Needed: the end fitting of a levelling rod on a robot's arm, 600 a year, one for each end. It joins a tube to a pivot bearing.

Datum: the pivot's axis and the rod's middle plane.

1. Bearing: 40 x 80 x 30.2 mm, double-row ball, held endways in both directions.
2. It is closed by a cap 124 mm across with a 79.8 mm spigot 20.8 mm long and four M6 screws on a 102 mm circle. The pin enters from the other side.
3. On the pin's side, a lever's face stands 32.5 mm from the middle plane.
4. Tube: inside 104 x 34 mm, its end 90 mm from the pivot. Glued, with 0.6 mm of gap, and crossed by two 10 mm pins 28 mm from the tube's end and 56 mm apart.
5. Force along the rod: 8.5 kN held, 17 kN in a stop.
6. Dusty hall, three shifts.

The bearing and cap set the thickness. A 4 mm lip, 30.2 mm of bearing and 20.8 mm of spigot add up to 55 mm. Centred, that reaches 27.5 mm toward the lever and clears it by 5 mm. The lip, bored to 72 mm, stops the outer ring on the pin's side, and the cap presses it home.

Toward the tube the body narrows to a solid tongue of 102.8 x 32.8 mm, 50 mm long, which leaves 0.6 mm of glue all round. The shoulder behind it meets the tube's end. Two reamed holes take the cross pins; at 17 kN they press on the tongue with only 17,000 / (2 x 10 x 32.8) = 26 MPa.

Round eye, flat body and boss make a simple sand casting in A356 with one core. Lip, seat, cap face, tongue and pin holes are then milled in three holdings.

The part in OpenSCAD (millimetres):

```openscad
// Rod eye.

$fn = 180;
eps = 0.01;

DRAFT = 1.5;
STOCK = 3;  // left on cast faces that are machined
LEAD_IN = 1;

ROD_BEARING = [40, 80, 30.2];  // 3208-2RS
EYE_R = 68;
EYE_T = 55;
EYE_LIP = 4;
CAP_D = 124;
CAP_SCREWS_PCD = 102;
CAP_SCREW = [6, 17, 1];  // thread, depth, pitch

ROD_TUBE = [40, 110, 3, 6];
EYE_NECK = 90;
TONGUE_L = 50;
GLUE_GAP = 0.6;  // epoxy paste fills what the extrusion leaves of the gap
TONGUE_R = 4;
CROSS_PIN = 10;
CROSS_PIN_X = 28;  // two through each tongue carry the rod's force and set its length
CROSS_PIN_SPACING = 56;

SLAB_H = ROD_TUBE[0] / 2 + 0.5;  // from the parting to each side
EDGE = 3;
BOSS_SLOPE = 2;
BLEND = 3;

// The flanks run from the eye, tangent to it, to these corners.
CORNER = [EYE_NECK + TONGUE_L + STOCK, ROD_TUBE[1] / 2];
FLANK = atan2(CORNER[1], CORNER[0]) + acos(EYE_R / norm(CORNER));
END_R = 10;

function arc(centre, r, a0, a1, steps = 16) =
    [for (k = [0 : steps]) let (a = a0 + (a1 - a0) * k / steps)
        centre + r * [cos(a), sin(a)]];

// A round drawn up from z = 0 with draft, its top edge rounded.
module drafted_round(r) {
    centre = [r - (SLAB_H - EDGE) * tan(DRAFT) - EDGE / cos(DRAFT), SLAB_H - EDGE];
    rotate_extrude()
        polygon(concat([[0, 0], [r, 0]], arc(centre, EDGE, DRAFT, 90), [[0, SLAB_H]]));
}

module slab() {
    hull()
        for (side = [0, 1]) mirror([0, 0, side]) {
            drafted_round(EYE_R);
            for (s = [-1, 1])
                translate([CORNER[0] - END_R * cos(FLANK), s * (CORNER[1] - END_R * sin(FLANK)), 0])
                    drafted_round(END_R);
        }
}

// A drafted round pad, machined to the eye's thickness, with a fillet at its foot.
module boss() {
    top_r = CAP_D / 2 - 1;
    top_z = EYE_T / 2 + STOCK;
    z = SLAB_H + BLEND;
    centre = [top_r + (top_z - z) * tan(BOSS_SLOPE) + BLEND / cos(BOSS_SLOPE), z];
    rotate_extrude()
        polygon(concat(
            [[0, 0], [0, EYE_T / 2], [top_r + STOCK * tan(BOSS_SLOPE), EYE_T / 2]],
            arc(centre, BLEND, 180 + BOSS_SLOPE, 270),
            [[centre[0], 0]]
        ));
}

module tongue() {
    length = ROD_TUBE[1] - 2 * (ROD_TUBE[2] + GLUE_GAP);
    width = ROD_TUBE[0] - 2 * (ROD_TUBE[2] + GLUE_GAP);
    root = 5;  // into the neck
    translate([EYE_NECK - root, 0, 0])
        rotate([90, 0, 90])
            linear_extrude(TONGUE_L + root)
                offset(r = TONGUE_R)
                    square([length - 2 * TONGUE_R, width - 2 * TONGUE_R], center = true);
}

// The bearing goes in from the near side, against a lip.
module eye_cuts() {
    r = ROD_BEARING[1] / 2;

    // bearing seat
    translate([0, 0, EYE_LIP - EYE_T / 2])
        cylinder(r = r, h = EYE_T - EYE_LIP + eps);
    translate([0, 0, EYE_T / 2 - LEAD_IN])
        cylinder(r1 = r, r2 = r + LEAD_IN + eps, h = LEAD_IN + eps);

    // cap screws: a blind thread is drilled three pitches deeper
    for (a = [45 : 90 : 315])
        rotate([0, 0, a]) translate([CAP_SCREWS_PCD / 2, 0, EYE_T / 2]) {
            translate([0, 0, -CAP_SCREW[1]])
                cylinder(d = CAP_SCREW[0], h = CAP_SCREW[1] + 0.5, $fn = 96);
            translate([0, 0, -CAP_SCREW[1] - 3 * CAP_SCREW[2]])
                cylinder(d = CAP_SCREW[0] - CAP_SCREW[2], h = CAP_SCREW[1], $fn = 96);
        }

    // lip
    translate([0, 0, -EYE_T / 2 - 1])
        cylinder(d = 72, h = EYE_LIP + 2);
}

module cross_pins() {
    for (s = [-1, 1])
        translate([EYE_NECK + CROSS_PIN_X, s * CROSS_PIN_SPACING / 2, 0])
            cylinder(d = CROSS_PIN, h = ROD_TUBE[0] + 1, center = true, $fn = 96);
}

// Drawn in side view, with the near side up.
rotate([90, 0, 0])
    difference() {
        union() {
            difference() {
                slab();
                translate([EYE_NECK, -100, -50]) cube([100, 200, 100]);
            }
            for (side = [0, 1]) mirror([0, 0, side]) boss();
            tongue();
        }
        eye_cuts();
        cross_pins();
    }
```
